Two equal plates, one above and one below, grip the folding blades of a 26 inch propeller on its motor. With four rotors a craft, that makes 400 a year.

Measured from the rotor's axis:
- The motor's seat is 34 mm across, with a 6 mm pilot and four M3 threads on a 23 mm circle, at 45 degrees to the line of the blades.
- A round spacer, 29 mm across, keeps the two plates apart.
- Each blade turns on a 6 mm pin, 24 mm out. Its root is 18 mm wide and rounded about the pin.
- At 4,700 rpm each blade pulls outward with 1.0 kN.
- Each blade also lifts with up to 53 N, acting 230 mm out.
- The pins must not rattle in the plates.

Lift decides the thickness, not the outward pull. The pull is shared by two plates, and at the pin's hole each has (18 - 6) x 3 = 36 mm², so 500 N gives 14 MPa. The lift bends the pair just inside the pin's hole with 53 x 209 = 11,100 N mm. The plates are 21 mm wide there, and if they bend separately that is about 175 MPa. Hence 3 mm 7075. At 2 mm the stress would be 2.25 times as high, and it comes back with every gust.

The outline is a 34 mm disc that matches the motor's seat, with straight flanks to a 9 mm radius round each pin, the same as the blade's root. It is cut by laser. The pins' holes are then reamed 0.03 mm over the pin, while the pilot and the M3 screws have ordinary clearance.

The model, in build123d:

```python
"""Propeller plate."""

import math
from build123d import *

CLEAR = {2: 2.4, 2.5: 2.9, 3: 3.4, 4: 4.5}  # ISO 273 medium
PIN_SLIP = 0.03


def pair(x, y):
    return [(-x, y), (x, y)]


def ring(r, count, start=0):
    return [(r * math.cos(a), r * math.sin(a)) for a in (math.radians(start + 360 * k / count) for k in range(count))]


MOTOR_PILOT_D = 6
PROP_SCREWS = ring(11.5, 4, 45)  # four M3 on a 23 circle
PROP_PLATE_T, PROP_PLATE_R, PROP_PLATE_END, PROP_PLATE_END_R = 3, 17, 24, 9
BLADE_PIN_D = 6


def round_holes(points, d, mode=Mode.SUBTRACT):
    with Locations(*points):
        Circle(d / 2, mode=mode)


def outline(points):
    with BuildLine() as line:
        Polyline(*points, close=True)
    make_face(line.edges())


with BuildPart() as plate:
    with BuildSketch():
        lean = math.asin((PROP_PLATE_R - PROP_PLATE_END_R) / PROP_PLATE_END)
        Circle(PROP_PLATE_R)
        for s in (1, -1):
            with Locations((s * PROP_PLATE_END, 0)):
                Circle(PROP_PLATE_END_R)
            flank = [(s * PROP_PLATE_R * math.sin(lean), PROP_PLATE_R * math.cos(lean)),
                     (s * (PROP_PLATE_END + PROP_PLATE_END_R * math.sin(lean)), PROP_PLATE_END_R * math.cos(lean))]
            outline(flank + [(x, -y) for x, y in flank[::-1]])
        round_holes([(0, 0)], MOTOR_PILOT_D + 0.2)
        round_holes(PROP_SCREWS, CLEAR[3])
        round_holes(pair(PROP_PLATE_END, 0), BLADE_PIN_D + PIN_SLIP)
    extrude(amount=PROP_PLATE_T)

result = plate.part
```
